A motor drives this shaft at up to 4,015 rpm, with 88 Nm in a collision. Lengths count back from the reducer's output face. The motor's hub, 20 mm long, has a JIS D 2001 spline, 15 x 10 x 1.25, stands in front of z -3 and is held by an M12 x 1 nut, for which the shaft must be held still. A pinion reaches from z -3 to 27.5: it has the same spline in front and a bore of 19.97 mm from z 19, to be pressed on. Two 6204 ball bearings, 20 x 47 x 14, have their outer faces at z 28 and 92 and need about 0.1 mm of play at each end. Between them the shaft passes 36 mm holes in two discs that orbit by 2 mm. The reducer is built 3,000 times a year.

One spline serves both hub and pinion, running from z -20 to 7. Its 12 mm root is the weakest section under the full torque: 88 Nm gives about 260 MPa in shear. I use 16MnCr5, turned from bar, hobbed, hardened and ground. The thread stays soft, so that it does not turn brittle.

The seat for the pinion's hub is 20.01 mm, 0.04 over its bore, and runs on as the front bearing seat. An 11.8 mm neck ahead of it lets the hob run out.

A 26 mm collar between the bearings locates them, 0.1 mm short at each end for the end play, and clears the orbiting discs by 3 mm. In front of the M12 x 1 thread, a 10 mm tip with flats 8 mm apart takes a spanner while the nut is tightened. Centre holes at both ends carry the shaft for grinding.

The part in OpenSCAD (millimetres):

```openscad
// Input shaft.

$fn = 96;

// involute spline JIS D 2001, 15 x 10 x 1.25, sliding fit
INPUT_SPLINE_COUNT = 10;
INPUT_SPLINE_MODULE = 1.25;
INPUT_SPLINE_ANGLE = 20;
INPUT_SPLINE_SHIFT = 0.8;
INPUT_SPLINE_BACKLASH = 0.03;
INPUT_SPLINE_TIP_D = 14.75;
INPUT_SPLINE_DEDENDUM = 1;
INPUT_SPLINE_ROOT_D = INPUT_SPLINE_MODULE
    * (INPUT_SPLINE_COUNT + 2 * (INPUT_SPLINE_SHIFT - INPUT_SPLINE_DEDENDUM));

JOURNAL_D = 20;
BALL_W = 14;
BALL_SEAT_D = JOURNAL_D + 0.01;
// the outer faces of the input bearings
FRONT_BALL_Z = 28;
REAR_BALL_Z = 92;
// DIN 332 A2
CENTRE_D = 2;
CENTRE_MOUTH = 4.25;
CENTRE_DEPTH = 4;
TIP_Z = -33;
TIP_D = 10;
TIP_FLATS = 8;
THREAD_Z = -28.5;
THREAD_END_Z = -21.5;
THREAD_D = 12;
RELIEF_D = 10.4;
INPUT_SPLINE_Z = -20;
INPUT_SPLINE_END_Z = 7;
INPUT_NECK_D = 11.8;
INPUT_SEAT_Z = 19;
COLLAR_D = 26;
INPUT_PLAY = 0.1;  // at each end, set by a shim
COLLAR_Z = FRONT_BALL_Z + BALL_W + INPUT_PLAY;
COLLAR_BACK_Z = REAR_BALL_Z - BALL_W - INPUT_PLAY;
UNDERCUT_W = 1;
UNDERCUT_DEPTH = 0.6;
CHAMFER = 0.5;
eps = 0.01;

function polar(r, angle) = [r * cos(angle), r * sin(angle)];
function deg(x) = x * 180 / PI;

// Half the section of a body of revolution, from [diameter, z] corners.
module half_section(corners) {
    polygon([for (p = corners) [p[0] / 2, p[1]]]);
}

// The section of the round-bottomed run-out of a ground seat, which leaves its shoulder toward way.
module undercut(seat_d, shoulder_z, way) {
    r = UNDERCUT_W / 2;
    translate([seat_d / 2, shoulder_z + way * r])
        hull()
            for (side = [-1, 1])
                translate([side * (UNDERCUT_DEPTH - r), 0])
                    circle(r = r);
}

module centre_hole(z, way) {
    cone = (CENTRE_MOUTH - CENTRE_D) / 2 / tan(30);
    rotate_extrude()
        half_section([
            [0, z - way * eps], [CENTRE_MOUTH, z - way * eps], [CENTRE_MOUTH, z],
            [CENTRE_D, z + way * cone], [CENTRE_D, z + way * CENTRE_DEPTH],
            [0, z + way * (CENTRE_DEPTH + 0.3 * CENTRE_D)]
        ]);
}

// [radius, angle from the tooth's middle] along an involute flank
function flank(d0, d1, steps = 12) =
    let (
        pitch_d = INPUT_SPLINE_MODULE * INPUT_SPLINE_COUNT,
        alpha = INPUT_SPLINE_ANGLE,
        base_d = pitch_d * cos(alpha),
        thick = INPUT_SPLINE_MODULE * (PI / 2 + 2 * INPUT_SPLINE_SHIFT * tan(alpha))
            - INPUT_SPLINE_BACKLASH,
        start_d = max(d0, base_d)
    )
    [for (k = [0 : steps])
        let (d = start_d + (d1 - start_d) * k / steps, roll = acos(base_d / d))
        [d / 2, deg(thick / pitch_d + tan(alpha) - tan(roll)) - alpha + roll]];

// All gaps of the spline, one of them on -x.
module tooth_gaps(z0, z1) {
    half = 180 / INPUT_SPLINE_COUNT;
    side = flank(INPUT_SPLINE_ROOT_D, INPUT_SPLINE_TIP_D + 0.4);
    root_half = half - side[0][1];
    root_steps = 6;
    gap = [
        for (p = side) polar(p[0], p[1] - half),
        [INPUT_SPLINE_TIP_D / 2 + 1, 0],
        for (k = [len(side) - 1 : -1 : 0]) polar(side[k][0], half - side[k][1]),
        for (k = [1 : root_steps - 1])
            polar(INPUT_SPLINE_ROOT_D / 2, root_half * (1 - 2 * k / root_steps))
    ];
    translate([0, 0, z0 - eps])
        linear_extrude(height = z1 - z0 + 2 * eps)
            for (i = [0 : INPUT_SPLINE_COUNT - 1])
                rotate(180 + i * 360 / INPUT_SPLINE_COUNT)
                    polygon(gap);
}

module turned_shaft() {
    c = CHAMFER;
    tip_d = INPUT_SPLINE_TIP_D;
    neck_r = UNDERCUT_W / 2;
    rotate_extrude()
        difference() {
            half_section([
                [0, TIP_Z], [TIP_D - 2 * c, TIP_Z], [TIP_D, TIP_Z + c], [TIP_D, THREAD_Z],
                [THREAD_D, THREAD_Z + 1], [THREAD_D, THREAD_END_Z],
                [RELIEF_D, THREAD_END_Z], [RELIEF_D, INPUT_SPLINE_Z],
                [tip_d - 2, INPUT_SPLINE_Z], [tip_d, INPUT_SPLINE_Z + 1], [tip_d, INPUT_SPLINE_END_Z],
                [INPUT_NECK_D, INPUT_SPLINE_END_Z],
                // the round edge between the neck and the bearing seat
                for (a = [180 : -7.5 : 90])
                    [INPUT_NECK_D + 2 * neck_r * (1 + cos(a)), INPUT_SEAT_Z - neck_r * (1 - sin(a))],
                [JOURNAL_D - 4 * c, INPUT_SEAT_Z], [BALL_SEAT_D, INPUT_SEAT_Z + 2 * c],
                [BALL_SEAT_D, COLLAR_Z], [COLLAR_D, COLLAR_Z],
                [COLLAR_D, COLLAR_BACK_Z], [BALL_SEAT_D, COLLAR_BACK_Z],
                [BALL_SEAT_D, REAR_BALL_Z - c], [JOURNAL_D - 2 * c, REAR_BALL_Z], [0, REAR_BALL_Z]
            ]);
            undercut(BALL_SEAT_D, COLLAR_Z, -1);
            undercut(BALL_SEAT_D, COLLAR_BACK_Z, 1);
        }
}

// the two flats of the tip
module flats() {
    flat_w = (THREAD_D - TIP_FLATS) / 2;
    flat_y = (THREAD_D + TIP_FLATS) / 4;
    for (y = [-flat_y, flat_y])
        translate([-THREAD_D / 2, y - flat_w / 2, TIP_Z - eps])
            cube([THREAD_D, flat_w, THREAD_Z - TIP_Z + eps]);
}

difference() {
    turned_shaft();
    tooth_gaps(INPUT_SPLINE_Z, INPUT_SPLINE_END_Z);
    flats();
    centre_hole(TIP_Z, 1);
    centre_hole(REAR_BALL_Z, -1);
}
```
